Job: the sheet from which the stator core of a 750 W servo motor is stacked, 37 mm long. All sizes are from the shaft axis.

- The core is shrunk into an aluminium housing with a 75 mm bore. It must still grip at 110 °C and pass on 7.17 N m.
- The rotor is 48.4 mm across, with ten poles, and turns at 3000 rpm, so the field alternates at 250 Hz.
- Twelve coils, one to a tooth, are wound in place by a needle with 0.71 mm wire.
- The end insulators locate by three 1.5 mm pegs at 34.8 mm radius, at 90, 180 and 270°.
- The core's 0° must be visible from outside, as it faces the lead's exit.

The sheets should leave the press as a finished stack. Need: 20,000 stacks a year.

At 250 Hz, 0.5 mm electrical steel keeps iron losses acceptable at a common price; 74 sheets make 37 mm. A progressive die pierces slots and bore, then blanks each ring onto the stack. Six half-sheared pegs, 2 mm across and 0.25 mm high, lock it to the sheet before. With pegs on all 74, the first would also lock to the stack before, and the stacks wouldn't part. So the first sheet of each stack has six 2 mm holes right through in place of the pegs, and the second sheet's pegs grip in them. The die has a punch stage for these holes, which works on every 74th sheet only. The program draws the pegged sheet, or the first one if FIRST_SHEET is set to True.

- The outside is 75.09 mm. Heated by 90 K, aluminium outgrows steel by about 0.064 mm on this diameter, so some grip remains.
- The bore is 49.2 mm, which leaves 0.4 mm to the rotor.
- Teeth are 6 mm wide. A tooth's flux splits both ways in the yoke, so the yoke needs half that width and has 3 mm at its thinnest.
- Slot mouths are 2.8 mm wide, to pass the needle with its wire.
- Three 1.8 mm holes take the insulators' pegs, and a notch 0.8 mm deep marks 0°.

CAD program (CadQuery, mm):

```python
"""Stator lamination."""

import math
import cadquery as cq

STATOR_GRIP = 0.09
SLOTS = 12
LAMINATION_T = 0.5
STATOR_D, STATOR_BORE, TOOTH_W, SHOE_X, YOKE_X, SLOT_MOUTH = 75, 49.2, 6, 25.6, 33.3, 2.8
INTERLOCK, INTERLOCK_R, CLOCK_NOTCH = (2, 0.25), 30, (3, 0.8)  # half-sheared pegs that the die stacks the sheets by, and the notch that faces the lead's slot
CAP_PEG_R = 34.8
CAP_PEG_HOLE = 1.8
FIRST_SHEET = False  # True draws the first sheet of a stack, False the 73 that follow it
QUARTERS = (0, 90, 180, 270)


def slope(degrees):
    return math.tan(math.radians(degrees))


def turned(point, degrees):
    c, s = math.cos(math.radians(degrees)), math.sin(math.radians(degrees))
    return (point[0] * c - point[1] * s, point[0] * s + point[1] * c)


SLOT_SLOPE = slope(180 / SLOTS)
SLOT_OUTLINE = [
    turned((STATOR_BORE / 2 - 1, -SLOT_MOUTH / 2), 180 / SLOTS),
    (SHOE_X, SHOE_X * SLOT_SLOPE - SLOT_MOUTH / 2 / math.cos(math.pi / SLOTS)),
    (SHOE_X, TOOTH_W / 2),
    (YOKE_X, TOOTH_W / 2),
    (YOKE_X, YOKE_X * SLOT_SLOPE),
]
SLOT_OUTLINE += [turned((x, -y), 360 / SLOTS) for x, y in SLOT_OUTLINE[-2::-1]]
STATOR_LOCKS = [turned((INTERLOCK_R, 0), (2 * k + 1) * 360 / SLOTS) for k in range(SLOTS // 2)]
CAP_PEGS = [turned((CAP_PEG_R, 0), a) for a in QUARTERS[1:]]


def interlocked(sheet, places):
    """A lamination with its half-shears: a pit below, and above it the peg that is pressed into the pit, or the first sheet's hole, of the sheet before."""
    d, high = INTERLOCK
    pegs = (
        cq.Workplane("XY", origin=(0, 0, LAMINATION_T))
        .pushPoints(places)
        .circle(d / 2 + 0.01)
        .extrude(high)
    )
    return sheet.pushPoints(places).circle(d / 2).cutBlind(high).union(pegs)


def pierced(sheet, places):
    """The first lamination of a stack: holes right through take the next sheet's pegs, and no peg locks it to the stack before."""
    return sheet.pushPoints(places).circle(INTERLOCK[0] / 2).cutBlind(LAMINATION_T)


sheet = (
    cq.Workplane("XY")
    .circle((STATOR_D + STATOR_GRIP) / 2)
    .circle(STATOR_BORE / 2)
    .extrude(LAMINATION_T)
)

slots = cq.Workplane("XY")
for k in range(SLOTS):
    slots = slots.polyline([turned(p, k * 360 / SLOTS) for p in SLOT_OUTLINE]).close()
sheet = sheet.cut(slots.extrude(LAMINATION_T))

sheet = (
    sheet.pushPoints(CAP_PEGS)
    .circle(CAP_PEG_HOLE / 2)
    .cutBlind(LAMINATION_T)
    .pushPoints([(STATOR_D / 2 + CLOCK_NOTCH[0] / 2 - CLOCK_NOTCH[1], 0)])
    .circle(CLOCK_NOTCH[0] / 2)
    .cutBlind(LAMINATION_T)
)

result = (pierced if FIRST_SHEET else interlocked)(sheet, STATOR_LOCKS)
```
